Fourteen magnets spin round the stator of a drone motor, and this ring holds them and closes their magnetic path. 12,000 a year.

Heights in mm from the motor's foot. Each magnet is 5.7 wide and weighs 0.52 g. They stand from 6.6 to 13.6, with their backs on a 31.96 circle, and are glued in. Their height must be set without a gauge. From above, an aluminium cap enters with a 32.04 spigot, 29.6 inside, down to 12.1, and its 34 diameter rim comes to rest at 15.5. Up to 13.7 the spigot is cut into fourteen fingers, which stand between the magnets and space them. Inside is a stator of 28 diameter. Below, the fixed foot reaches up to 4.5. Top speed is 28,900 rpm at 22.2 V. It works outdoors, without a cover, and weight on this radius slows the throttle's response.

It has to be magnetic, so I turn it from mild steel tube, bored and faced in one chucking, and paint it against rust. The bore is masked above the lip, since a coat there would take the glue's room and tighten the cap's press. The magnets' glue, spread over the bare steel, keeps rust off it.

The outside is 34, flush with the cap's rim, and the bore 32. That gives the magnets 0.02 for glue and the cap a press of 0.04. At the bottom the bore steps in to 30.4, and this 0.8 lip, with its top at 6.6, sets the magnets' height. It still clears the stator by 1.2 a side. The ring ends at 5.0, half a millimetre above the foot.

At top speed the 1 mm wall carries its own 20 MPa of hoop stress. The magnets add about 160 N over 7 mm², or 23 MPa. Together that is a fifth of yield, before the cap's press is added. The press weighs more: the spigot's 1.2 mm aluminium wall gives most of the 0.04, and the steel the other 0.012, which is about 75 MPa. That makes some 120 MPa, half of yield, and more close under the rim, where the cap is stiffer.

Magnetically the wall is thin. Half of each 5.7 magnet's flux has to pass through 1 mm of steel, so I expect it to saturate and leak a little. I accept that for the low weight, and a torque test must confirm it.

CAD program (FreeCAD, mm):

```python
"""Flux ring. The magnets stand on its lip."""

import FreeCAD as App
import Part
from FreeCAD import Vector

Z_STATOR = 6.6
BELL_D, RING_BORE, Z_RING, RING_H, RING_LIP_D = 34, 32, 5, 10.5, 30.4
Z_CAP = Z_RING + RING_H
LEAD_IN = 0.3


def section(points):
    """Half a turned section, as radius and height."""
    corners = [Vector(r, 0, z) for r, z in points]
    return Part.Face(Part.makePolygon(corners + corners[:1]))


def ring_bore():
    r = RING_BORE / 2
    return [(r + 0.2, Z_CAP), (r, Z_CAP - 0.2), (r, Z_STATOR), (RING_LIP_D / 2, Z_STATOR), (RING_LIP_D / 2, Z_RING)]


def ring_outside():
    return [(BELL_D / 2 - LEAD_IN, Z_RING), (BELL_D / 2, Z_RING + LEAD_IN), (BELL_D / 2, Z_CAP)]


ring = section([*ring_outside(), *ring_bore()]).revolve(Vector(0, 0, 0), Vector(0, 0, 1), 360)

result = ring
Part.show(result)
```
